The right half of a patrol robot's body shell has a large recessed opening round its rear corner, and needs a panel to close it from behind. A mirrored panel closes the left half.

Origin on the floor, under the drive axle; y ahead, x to the right. The shell's skin has a rear arc of 1,650 mm radius at y −455, a 125 mm corner, and a side arc of 4,000 mm radius that reaches x 326. It leans in by 28 mm up to height 783. The opening runs from the rear seam at x 0 to y 223, up to height 674. Its lower edge lies at about 380 round the corner, and drops to 300 ahead of y −55. A 6 mm wide lip surrounds it, whose inner face lies 16 mm under the skin.

Behind the panel, at x 0, y −390, a laser scanner looks out over 270°, from height 465 to 491. A charging block, 140 mm wide and with its top at height 355, stands at the rear seam and comes through.

Knocks and mop water are daily. Ten a year.

It is a large, thin, gently curved panel at ten a year, so I vacuum-form it from 3 mm ABS and trim it on a router. It wraps only one corner, and its end arc meets the seam with a little draft, so it comes off the form.

The outer face lies 16.15 mm under the skin, which leaves 0.15 mm for adhesive on the lip. The panel is a plain band from height 286 to 688 and forward to y 245, so it laps behind the opening by at least 14 mm above and below and some 22 mm in front.

Two openings are routed. The scanner's slot, from 465 to 499 mm, runs round the corner and lets it see about 128° to this side of straight back, a little short of its full 135°. At the seam, a notch up to height 368 clears the charging block by about 16 mm at the side and 13 mm above. The router cuts it on the diagonal, so it narrows from 89 mm wide at the outer face to 86 mm at the inner.

CAD program (CadQuery, mm):

```python
"""Right waist."""

import math
import cadquery as cq

WALL = 3
BOND = 0.15
REAR_Y, FRONT_Y, END_R = -455, 462, 1650  # plan of the base: two end arcs, two side arcs, four corners
END_SHIFT = 20  # skirt, body and waist are formed in halves, whose end arcs meet the seam with draft
HALF_WIDTH, WIDEST_Y, SIDE_R = 326, 60, 4000
REAR_CORNER_R, FRONT_CORNER_R, FRONT_CORNER_GROWTH = 125, 150, 112
BODY_Z = 160
RIM_Z = 783
TOP_Z = 804
TUMBLEHOME = 28
RECESS = 13
WAIST = [(-40, 382, 0), (300, 382, 900), (560, 372, 12), (640, 294, 12), (932, 300, 48), (897, 638, 48), (330, 680, 900), (-40, 680, 0)]  # run from the rear seam, z, radius
WAIST_END_Y, WAIST_LAP = 245, 8
DOCK_ROOM = [(-40, 250, 0), (90, 250, 0), (90, 368, 10), (-40, 368, 0)]  # run, z, radius: the waist clears the dock block
SLOT = [(-40, 465, 0), (500, 465, 40), (548, 483, 10), (548, 499, 7), (-40, 499, 0)]  # run, z, radius
QUARTER = cq.Plane(origin=(0, 0, 0), xDir=(1, 1, 0), normal=(1, -1, 0))  # faces the rear corner; the waist is trimmed from here


def lean(z):
    return (max(z - BODY_Z, 0) / (RIM_Z - BODY_Z)) ** 2


def corner_ends(end_y, r, d, side):
    """Where a corner of radius r, moved inward by d, touches an end arc and the side arc."""
    end_centre = cq.Vector(-END_SHIFT, end_y)
    side_centre = cq.Vector(HALF_WIDTH - SIDE_R, WIDEST_Y)
    span = side_centre - end_centre
    along = ((END_R - r) ** 2 - (SIDE_R - r) ** 2 + span.Length ** 2) / (2 * span.Length)
    across = math.sqrt((END_R - r) ** 2 - along ** 2)
    way = span.normalized()
    centre = end_centre + way * along + way.cross(cq.Vector(0, 0, side)) * across
    return (
        centre + (centre - end_centre).normalized() * (r - d),
        centre + (centre - side_centre).normalized() * (r - d),
    )


def plan(z, inset=0):
    """The right half of the base's outline at height z, from the rear seam to the front seam."""
    d = inset + TUMBLEHOME * lean(z)
    rear_y, front_y = REAR_Y + END_R, FRONT_Y - END_R  # centres of the end arcs
    rear_end, rear_side = corner_ends(rear_y, REAR_CORNER_R, d, -1)
    front_end, front_side = corner_ends(front_y, FRONT_CORNER_R + FRONT_CORNER_GROWTH * lean(z), d, 1)

    def rise(x):
        return math.sqrt((END_R - d) ** 2 - (x + END_SHIFT) ** 2)

    middle = rear_end.x / 2
    return (
        cq.Workplane("XY", origin=(0, 0, z))
        .moveTo(0, rear_y - rise(0))
        .threePointArc((middle, rear_y - rise(middle)), (rear_end.x, rear_end.y))
        .tangentArcPoint((rear_side.x, rear_side.y), relative=False)
        .tangentArcPoint((front_side.x, front_side.y), relative=False)
        .tangentArcPoint((front_end.x, front_end.y), relative=False)
        .tangentArcPoint((0, front_y + rise(0)), relative=False)
    )


FOOT_LINE = plan(BODY_Z).wire().val()


def from_quarter(corners, depth):
    """Corners (run, z, radius) on the base's skin as they are seen on QUARTER."""
    seen = []
    for run, z, r in corners:
        t = max(run, 0) / FOOT_LINE.Length()
        point, way = FOOT_LINE.positionAt(t), FOOT_LINE.tangentAt(t)
        out = cq.Vector(way.y, -way.x, 0)
        point = point + way * min(run, 0) - out * (depth + TUMBLEHOME * lean(z))
        seen.append((round(QUARTER.toLocalCoords(point).x), z, r))
    return seen


def rounded(corners):
    """The sketch inside corners (x, y, radius)."""
    points = [(x, y) for x, y, _ in corners]
    sketch = cq.Sketch().polygon(points + points[:1])
    for x, y, r in corners:
        if r:
            sketch = sketch.reset().vertices(cq.selectors.NearestToPointSelector((x, y, 0))).fillet(r)
    return sketch.reset()


def tub(inset):
    """The right half of the base as a solid, before bevel and recess."""
    heights = [BODY_Z + (TOP_Z + 10 - BODY_Z) * k / 3 for k in range(4)]
    return cq.Workplane(obj=cq.Solid.makeLoft([plan(z, inset).close().val() for z in heights]))


WAIST_DEPTH = RECESS + WALL + BOND


def make_right_waist():
    """A band that laps behind the body shell all round."""
    low, high = min(c[1] for c in WAIST) - WAIST_LAP, max(c[1] for c in WAIST) + WAIST_LAP
    band = cq.Workplane("XY", origin=(BOND, -500, low)).box(
        400 - BOND, WAIST_END_Y + 500, high - low, centered=False
    )
    waist = tub(WAIST_DEPTH).intersect(band).cut(tub(WAIST_DEPTH + WALL))
    for corners in (SLOT, DOCK_ROOM):
        opening = rounded(from_quarter(corners, WAIST_DEPTH))
        waist = waist.cut(cq.Workplane(QUARTER).placeSketch(opening).extrude(600))
    return waist


result = make_right_waist()
```
